This upright carrier holds equipment rails on two side beams of a network cabinet. Heights run from the lower beam's upstanding lip, 3.5 mm thick; the next lip is 927 mm higher. Above each lip, a toothed strip starts at 52 mm and has depth marks at 65 mm, and a clamp slides behind the carrier on two M8 screws, 52 mm apart, between 20.5 and 43.5 mm.

Rails use M6 cage nuts (9.5 mm squares, sheet 1.7 to 2.7 mm) in a front column at 109.1 mm and every 44.45 mm up, 18 in all, and in a second column 44.45 mm behind, up to 9 mm off those heights. The rails occupy the inboard space from 12.8 mm ahead of the front column to 58 mm behind it.

The load is 1,030 N, 121 mm inboard, possibly on one beam alone. The carrier must earth to the strips in dry rooms and serve either side; 6,000 are needed yearly.

Cage nuts limit the sheet, so I use 2 mm galvanised steel S350GD+Z, 2.1 mm with powder. Zinc protects the bands left bare for earth. A turret punch cuts the holes, and one form-die stroke bends flanges and hooks.

Serving either side takes three columns of squares, with the outer two alike. The middle one sits 6.35 mm lower, within the 9 mm allowed. The 17 mm flanges raise the full section's second moment of area from 80 to about 4,700 mm⁴, and the front one clears the rails by 0.75 mm.

Each hook is 84 mm wide and slopes 35° off level, so the carrier slides home at any friction under 0.7. Alone under the full load, its root sees 1,030/cos 35° × 8.8/(84 × 2²/6) = 198 MPa, against the sheet's yield of 350 MPa. Reliefs 3 mm wide end the bend at each side.

Slots of 31 x 9 mm give the M8 screws their 23 mm of travel. Round holes show the depth marks. The lower hook's opening runs out of the end.

CAD program (CadQuery, mm):

```python
"""Support channel. Stands upright in the cabinet, with +y up: y from its middle, where the top of the lower beam's lip is at -495.4, and z inboard from the face that lies on the beams. Behind each line of sight holes a band is masked from the paint, for earth."""

from math import radians, tan
import cadquery as cq

U = 44.45
COAT = 0.05  # powder on each face
SQUARE = 9.5 + 2 * COAT  # for an M6 cage nut
RELIEF = 3  # slot beside a bend that ends inside the sheet
CHANNEL_T = CHANNEL_R = 2
CHANNEL_L, CHANNEL_W, CHANNEL_H = 1005, 120, 17
ROW_HOLES, ROW_TOP, ROW_STAGGER = 18, 363, 6.35
ROWS = [(-U, ROW_TOP + ROW_STAGGER), (0, ROW_TOP), (U, ROW_TOP + ROW_STAGGER)]
STATIONS = (496.5, -430.5)  # lines of the sight holes; the drops are measured down from them
TOOTH_PITCH = 6.35  # of the toothed strip on the cabinet's beams
SIGHT_D, SIGHT_X = 7, [teeth * TOOTH_PITCH - 1.6 for teeth in (-8, -4, 0, 5)]
OVAL_L, OVAL_X, OVAL_DROP = 10.5, 16, 9
SLOT_L, SLOT_W, SLOT_DROP = 31, 9, 33
HOOK_W, HOOK_DROP, HOOK_REACH, HOOK_CORNER = 84, 59, 11, 2
HOOK_OFFSET, HOOK_ANGLE = 8, 55  # the channel slides down this slope against the beam, at any friction under 0.7
OPENING_L, OPENING_R, EAR_R = 20, 5, 3  # below the hook's root
SCREW_X = 26


def hook_opening():
    """The cut-out that a hook is formed from, with a relief at each side of its root."""
    reliefs = (
        cq.Workplane("XY")
        .rarray(HOOK_W + RELIEF, 1, 2, 1)
        .slot2D(2 * RELIEF, RELIEF, 90)
        .extrude(CHANNEL_T)
    )
    return (
        cq.Workplane("XY")
        .center(0, -OPENING_L / 2)
        .rect(HOOK_W + 2 * RELIEF, OPENING_L)
        .extrude(CHANNEL_T)
        .edges("|Z and <Y")
        .fillet(OPENING_R)
        .union(reliefs)
    )


def formed_hook(reach):
    """A hook, about its root."""
    mid = CHANNEL_T / 2
    slope = tan(radians(HOOK_ANGLE / 2))
    toe, knee = mid - HOOK_OFFSET, -(CHANNEL_R + mid) * slope
    ankle = knee - HOOK_OFFSET / tan(radians(HOOK_ANGLE))
    miter = mid * slope
    # Corners of the sheet at the two bends
    knee_out, knee_in = (knee - miter, CHANNEL_T), (knee + miter, 0)
    ankle_out, ankle_in = (ankle + miter, toe - mid), (ankle - miter, toe + mid)
    nearest = cq.selectors.NearestToPointSelector
    return (
        cq.Workplane("YZ")
        .polyline([
            (RELIEF, CHANNEL_T), knee_out, ankle_in, (-reach, toe + mid),
            (-reach, toe - mid), ankle_out, knee_in, (RELIEF, 0),
        ])
        .close()
        .extrude(HOOK_W / 2, both=True)
        .edges(nearest((0, *knee_out)) + nearest((0, *ankle_out)))
        .fillet(CHANNEL_R + CHANNEL_T)
        .edges(nearest((0, *knee_in)) + nearest((0, *ankle_in)))
        .fillet(CHANNEL_R)
        .edges("|Z and <Y")
        .fillet(HOOK_CORNER)
    )


inside = (
    cq.Workplane("XY")
    .box(CHANNEL_W - 2 * CHANNEL_T, CHANNEL_L, CHANNEL_H, centered=(True, True, False))
    .edges("|Y and <Z")
    .fillet(CHANNEL_R)
    .translate((0, 0, CHANNEL_T))
)
channel = (
    cq.Workplane("XY")
    .box(CHANNEL_W, CHANNEL_L, CHANNEL_H, centered=(True, True, False))
    .edges("|Y and <Z")
    .fillet(CHANNEL_R + CHANNEL_T)
    .cut(inside)
)

# Squares for the cage nuts, then two clamp stations: sight holes, screw slots and the hook's opening
channel = (
    channel
    .pushPoints([(x, top - n * U) for x, top in ROWS for n in range(ROW_HOLES)])
    .rect(SQUARE, SQUARE)
    .cutBlind(CHANNEL_T)
    .pushPoints([(x, y) for y in STATIONS for x in SIGHT_X])
    .circle(SIGHT_D / 2)
    .cutBlind(CHANNEL_T)
    .pushPoints([(x, y - OVAL_DROP) for y in STATIONS for x in (-OVAL_X, OVAL_X)])
    .slot2D(OVAL_L, SIGHT_D)
    .cutBlind(CHANNEL_T)
    .pushPoints([(x, y - SLOT_DROP) for y in STATIONS for x in (-SCREW_X, SCREW_X)])
    .slot2D(SLOT_L, SLOT_W, 90)
    .cutBlind(CHANNEL_T)
)
for y in STATIONS:
    channel = channel.cut(hook_opening().translate((0, y - HOOK_DROP, 0)))

# The lower opening runs out of the end, and leaves two ears
channel = (
    channel.edges("|Z and <Y")
    .filter(lambda e: e.Center().z < CHANNEL_T)
    .fillet(EAR_R)
)

# Hooks that hang on the lips of the cabinet's beams
for y in STATIONS:
    channel = channel.union(formed_hook(HOOK_REACH).translate((0, y - HOOK_DROP, 0)))

result = channel
```
